On top of each of three roof bars, an M12 countersunk screw passes down through the bar into a hanger that carries a robot. This part sits under the screw's head and spreads its pull over the aluminium bar, which has a 13.5 mm hole there. The bar is 100 mm wide, and the hole's centre is 50 mm from its end. The screw is tightened to about 20 kN, on top of which the robot pulls with up to 1,900 N when an arm hits its stop. The head, 26.9 mm across, must end flush, because this is the highest point of the machine and hands wipe over it. Yearly need: 120.

A round washer with a countersink does the job, turned from 6061 bar and parted off; its seat is then faced so that it lies flat. At 56 mm diameter it bears on about 2,300 mm², so 20 kN press on the bar with some 9 MPa. It stays well inside the bar's edges.

Thickness follows from the screw head. The countersink for M12 is (26.9 - 13.5) / 2 = 6.7 mm deep. A 10 mm cap leaves 3.3 mm of straight hole under it, so the cone never reaches the bar, and the head ends flush. A 1 mm chamfer takes the sharp upper rim away from the wiping hand. Aluminium on aluminium needs no paint between the faces.

The model, in FreeCAD:

```python
"""Hanger cap."""

import FreeCAD as App
import Part
from FreeCAD import Vector

CLEAR = {3: 3.4, 4: 4.5, 5: 5.5, 6: 6.6, 8: 9, 10: 11, 12: 13.5, 24: 26}
SINK = {5: 11.2, 6: 13.4, 10: 22.4, 12: 26.9}  # heads to ISO 10642
HANGER_CAP = (56, 10)


def drill(shape, d, top, depth, lead=0):
    shape = shape.cut(Part.makeCylinder(d / 2, depth, Vector(0, 0, top - depth)))
    if lead:
        shape = shape.cut(Part.makeCone(d / 2, d / 2 + lead, lead, Vector(0, 0, top - lead)))
    return shape


def sink(shape, d, top, depth):
    return drill(shape, CLEAR[d], top, depth, (SINK[d] - CLEAR[d]) / 2)


r, t = HANGER_CAP[0] / 2, HANGER_CAP[1]
p = Part.makeCylinder(r, t)
p = p.makeChamfer(1, [e for e in p.Edges if abs(e.CenterOfMass.z - t) < 1e-6])
p = sink(p, 12, t, t)

result = p.removeSplitter()
Part.show(result)
```
